Two of these hold a narrow circuit board on a soft heat-conducting pad against an aluminium plate, inside a moving robot hand. Seen from the board's centreline, the plate has M2 threaded holes 9 mm to either side, through its full 2 mm. The board is 15 mm wide and 1.6 mm thick, with a notch of 3.5 mm radius around each hole. The pad has the same width and notches, is 2.5 mm thick when free and must end up at 2.2 mm, however hard someone turns the screwdriver. It pushes back lightly and for good, and the board gets warm. The part must not conduct electricity. Ten a year are needed.

Setting the pad's thickness is the real job, so the strap stands on the plate itself. Two round ears, 6.6 mm across, pass through the board's notches with 0.2 mm to spare and bottom on the aluminium. The bar between them has its underside at 2.2 + 1.6 = 3.8 mm. Tightening further squeezes the ears and not the pad.

PA12 insulates, and powder printing makes ten a year without a mould; the strap lies on its flat back.

The bar is 3.6 mm wide and 1.6 mm thick, which makes the strap 5.4 mm high. Recesses 4.4 mm wide and 1.4 mm deep take the screw heads. An M2 x 6 screw then has 4 mm of ear under its head and 2 mm in the plate, all the thread there is.

CAD program (CadQuery, mm):

```python
"""Board strap."""

import cadquery as cq

CLEAR_D = 2.4
SINK_D = 4.4
BOARD_T = 1.6
HEAT_PAD_SET = 2.2
STRAP_SCREW_X = 9
STRAP_W = 3.6
STRAP_T = 1.6
STRAP_EAR_D = 6.6
STRAP_RECESS = 1.4

STRAP_H = HEAT_PAD_SET + BOARD_T + STRAP_T
SCREWS = [(-STRAP_SCREW_X, 0), (STRAP_SCREW_X, 0)]

bar = (
    cq.Workplane("XY")
    .workplane(offset=STRAP_H - STRAP_T)
    .rect(2 * STRAP_SCREW_X, STRAP_W)
    .extrude(STRAP_T)
)

strap = (
    cq.Workplane("XY")
    .pushPoints(SCREWS)
    .circle(STRAP_EAR_D / 2)
    .extrude(STRAP_H)
    .union(bar)
    .faces(">Z")
    .workplane(origin=(0, 0, STRAP_H))
    .pushPoints(SCREWS)
    .cboreHole(CLEAR_D, SINK_D, STRAP_RECESS)
)

result = strap
```
